When the pool cleaner reaches a wall, step or ladder, this part must touch it before the foot does and roll along it, so that the cleaner does not park.

It turns about a vertical axis on a level, fixed flange: 102 mm across and 3 mm thick, with its mid-plane as zero height. A leaning tube passes through the flange and stays within 47 mm of the axis from 5 mm below zero to 4 mm above. The cleaner's foot reaches 21.5 mm ahead of the axis; first contact should be at least 115 mm further out. Expect 10 N against the rim from any side. It is pushed on from above and must not lift off. The water is chlorinated, the sun strong, and the price tight enough that the tool should stay simple. Yearly need: 50,000.

Contact at least 136.5 mm from the axis is needed. A full wheel does this from every side and rolls, where a fixed bumper would rub. I make it 306 mm across, so it touches 131 mm ahead of the foot.

The rim is 6.6 mm wide and hollow underneath, with a 2.2 mm wall, which saves PP and avoids a thick section. The PP must be a UV-stabilised grade, as plain PP turns brittle in strong sun. Three flat spokes, 2.5 mm thick, widen toward the rim.

The hub has a 95 mm bore, which clears the leaning tube. It sits on the flange with 0.35 mm of radial play, and three hooks reach 1.2 mm under the flange's edge. Seat and hooks are 3.4 mm apart, so the 3 mm flange has room and the wheel turns freely.

Each hook spans 56° and has an open window above it. Steel from the upper mould half reaches down through the window and forms the hook, so two plates make the whole wheel without a slide.

The part in FreeCAD (millimetres):

```python
"""Deflector."""

import FreeCAD as App
import Part
from FreeCAD import Vector

TRACK_R = 51
TRACK_T = 3
RIM_D, RIM_W, RIM_H, RIM_WALL = 306, 6.6, 6.5, 2.2
SPOKES, SPOKE_T, SPOKE_Z = 3, 2.5, -1.5
SPOKE_EDGE = [(50, 15.5), (76, 13), (100, 15.3), (119, 21.5), (130.5, 32), (135, 46), (132, 66)]
DEFLECTOR_HUB_R, HUB_BORE_R, HUB_TOP, HOOK_ARC, HOOK_T, HOOK_REACH = 54.5, 47.5, 4, 56, 3.2, 1.2
HUB_SEAT = TRACK_T / 2 + 0.1
HOOK_Z = -TRACK_T / 2 - 0.3

ORIGIN, Z_AXIS = Vector(0, 0, 0), Vector(0, 0, 1)


def half_section(points):
    """A section to revolve about z, from (radius, station) corners."""
    corners = [Vector(r, 0, s) for r, s in points]
    return Part.Face(Part.makePolygon(corners + corners[:1]))


def sector(points, arc):
    """A section swept through an arc that lies evenly about +x."""
    swept = half_section(points).revolve(ORIGIN, Z_AXIS, arc)
    return swept.rotated(ORIGIN, Z_AXIS, -arc / 2)


def around(shape):
    """Copies of a shape, one at each spoke."""
    return [shape.rotated(ORIGIN, Z_AXIS, i * 360 / SPOKES) for i in range(SPOKES)]


outer, middle, skirt = RIM_D / 2, RIM_D / 2 - RIM_W / 2, TRACK_R + 0.35
crown, groove = SPOKE_Z - 1.5 + RIM_H, RIM_W / 2 - RIM_WALL

left = [Vector(x, y, SPOKE_Z) for x, y in SPOKE_EDGE]
right = [Vector(x, -y, SPOKE_Z) for x, y in SPOKE_EDGE]
left_curve, right_curve = Part.BSplineCurve(), Part.BSplineCurve()
left_curve.interpolate(left)
right_curve.interpolate(right)
outline = Part.Wire([
    left_curve.toShape(),
    Part.Arc(left[-1], Vector(outer - RIM_W + 1.2, 0, SPOKE_Z), right[-1]).toShape(),
    right_curve.toShape(),
    Part.LineSegment(right[0], left[0]).toShape(),
])
spoke = Part.Face(outline).extrude(Vector(0, 0, SPOKE_T))
spoke = spoke.cut(Part.makeCylinder(skirt + 1, SPOKE_T + 2, Vector(0, 0, SPOKE_Z - 1)))

# the rim is hollow underneath
foot, shoulder = SPOKE_Z - 1.5, crown - RIM_W / 2
outer_wall = [Vector(r, 0, z) for r, z in [
    (outer - 0.1, shoulder), (outer, SPOKE_Z), (outer - 0.6, foot),
    (middle + groove + 0.1, foot), (middle + groove, shoulder)]]
inner_wall = [Vector(r, 0, z) for r, z in [
    (middle - groove, shoulder), (middle - groove - 0.1, foot), (outer - RIM_W + 0.6, foot),
    (outer - RIM_W, SPOKE_Z), (outer - RIM_W + 0.1, shoulder)]]
rim_section = Part.Wire(
    Part.makePolygon(outer_wall).Edges
    + [Part.Arc(outer_wall[-1], Vector(middle, 0, shoulder + groove), inner_wall[0]).toShape()]
    + Part.makePolygon(inner_wall).Edges
    + [Part.Arc(inner_wall[-1], Vector(middle, 0, crown), outer_wall[0]).toShape()]
)
rim = Part.Face(rim_section).revolve(ORIGIN, Z_AXIS, 360)

hub = half_section([
    (HUB_BORE_R, HUB_SEAT), (skirt - 0.05, HUB_SEAT), (skirt, SPOKE_Z), (DEFLECTOR_HUB_R, SPOKE_Z),
    (DEFLECTOR_HUB_R - 0.1, HUB_TOP - 0.8), (DEFLECTOR_HUB_R - 0.9, HUB_TOP),
    (HUB_BORE_R + 1, HUB_TOP), (HUB_BORE_R, HUB_TOP - 1),
]).revolve(ORIGIN, Z_AXIS, 360)

tip, sole = TRACK_R - HOOK_REACH, HOOK_Z - HOOK_T
notch = sector([
    (HUB_BORE_R - 1, HOOK_Z), (skirt + 0.05, HOOK_Z),
    (skirt + 0.2, HUB_TOP + 1), (HUB_BORE_R - 1, HUB_TOP + 1),
], HOOK_ARC)
hook = sector([
    (tip, HOOK_Z), (skirt + 0.05, HOOK_Z), (skirt + 0.05, SPOKE_Z), (DEFLECTOR_HUB_R, SPOKE_Z),
    (DEFLECTOR_HUB_R - 0.1, sole), (skirt + 0.3, sole), (tip, HOOK_Z - 0.6),
], HOOK_ARC)
for cutter in around(notch):
    hub = hub.cut(cutter)

deflector = hub.multiFuse(around(hook)).removeSplitter()
deflector = deflector.multiFuse(around(spoke) + [rim]).removeSplitter()

result = deflector
Part.show(result)
```
